Square-flanged connectors stand on the flat roof of a motor's connector box, and this part seals each one against water jets. The connector's flange is 38.1 mm square with four 3.2 mm holes on a 29.36 mm square for #4-40 screws tightened to 0.35 N m, its body passes through a 29 mm hole in the roof, and a second connector sits 40 mm away, centre to centre. The roof reaches 90 °C, oil may splash it, and 4,000 are used a year.

Four small screws on a stiff metal flange can squeeze solid rubber, and NBR stands both the oil and the heat. Sheet 1.5 mm thick should settle at about 1.2 mm under 0.35 N m a screw, a squeeze of a fifth. That is to be checked on the first ones.

The gasket is 39.4 mm square, so it shows 0.65 mm all round the flange and still covers it if it is laid slightly off. Two of them at 40 mm centres keep 0.6 mm apart.

The middle hole is 29 mm, the same as the roof's, so no rubber hangs into the opening. That leaves 4.5 mm of seal under the flange's sides and 4.7 mm between the middle hole and each screw hole. The 3.2 mm holes match the flange, and the screws locate the gasket. A steel-rule die cuts outline and holes together.

The model, in build123d:

```python
"""Receptacle gasket."""

import math
from build123d import *

SOCKET_PITCH = 29.36
SOCKET_HOLE = 3.2
PORT_D = 29
SEAT_W = 39.4
SEAT_T = 1.5


def polar(radius, degrees):
    return radius * math.cos(math.radians(degrees)), radius * math.sin(math.radians(degrees))


SOCKET_HOLES = [polar(SOCKET_PITCH / math.sqrt(2), 45 + 90 * k) for k in range(4)]

with BuildPart() as gasket:
    with BuildSketch():
        RectangleRounded(SEAT_W, SEAT_W, (SEAT_W - SOCKET_PITCH) / 2)
    extrude(amount=SEAT_T)
    Hole(PORT_D / 2)
    with Locations(*SOCKET_HOLES):
        Hole(SOCKET_HOLE / 2)

result = gasket.part
```
